In a steel control console, users keep a computer and spare parts in the front cupboard. Mains switchgear sits behind it. We need the wall between them.

Datum: the console's centre line and the floor of the room.

- Side walls: inner faces 657 mm apart. Cupboard floor at 77 mm. Underside of the desk at 818.5 mm, with a 19 mm square rib under it that the wall can lean against. All are sheet or tube of weldable steel.
- An electrician must reach the switchgear from the front through a screwed cover, 530 x 470 mm, centred at 337.5 mm height. Its M4 screws are 252.5 mm to each side, 170 mm above and below its centre.
- Cables for buttons, computer and monitor pass through one grommet for a 40 mm hole, 140 mm left at 660 mm height.
- Cooling air passes through the cover.
- Load: objects pushed against it.
- 30 a year.

The wall must keep hands and loose parts off live terminals for good, so it is welded to the console's sides and floor, and only the cover comes off. It is a flat sheet of 1.52 mm DC01, laser-cut, with no folds: the welded edges and the rib hold it flat.

It is 657 mm wide, to meet both sides. It stands from 77 to 815 mm, so its top laps the rib by 16 mm and stays 3.5 mm below the desk, which lets the desk be lowered on.

The opening is 480 x 420 mm, so that the cover laps it by 25 mm all round. Four 5.4 mm holes beside it take M4 clinch nuts, since the sheet is too thin for a thread that is used often. A 40 mm hole takes the cable grommet.

It is coated with the console.

The model, in CadQuery:

```python
"""Partition, drawn lying flat: x runs from the console's centre line, y is the height above the room's floor, and z = SHEET is the face toward the cupboard."""

import cadquery as cq

SHEET = 1.52
CLINCH = {4: (5.4, 7.9, 2), 6: (8.7, 11, 4)}  # shank, body, height
CONSOLE_W = 660
CONSOLE_H = 675
SILL = 77
DESK_TOP = 820
HATCH_W = 480
HATCH_H = 420
HATCH_LAP = 25
PARTITION_GROMMET = (-140, 660)
HATCH_SCREWS = [(s * (HATCH_W + HATCH_LAP) / 2, z) for s in (-1, 1) for z in (-170, 170)]


def pad(w, h, depth, r, at=(0, 0)):
    """A rectangle with round corners, extruded."""
    return cq.Workplane("XY").center(*at).rect(w, h).extrude(depth).edges("|Z").fillet(r)


top = DESK_TOP - 5
result = (
    pad(CONSOLE_W - 2 * SHEET, top - SILL, SHEET, 3, (0, (top + SILL) / 2))
    .cut(pad(HATCH_W, HATCH_H, SHEET, 10, (0, CONSOLE_H / 2)))
    .copyWorkplane(cq.Workplane("XY", origin=(0, 0, SHEET)))
    .pushPoints([(x, CONSOLE_H / 2 + z) for x, z in HATCH_SCREWS])
    .hole(CLINCH[4][0])
    .pushPoints([PARTITION_GROMMET])
    .hole(40)
)
```
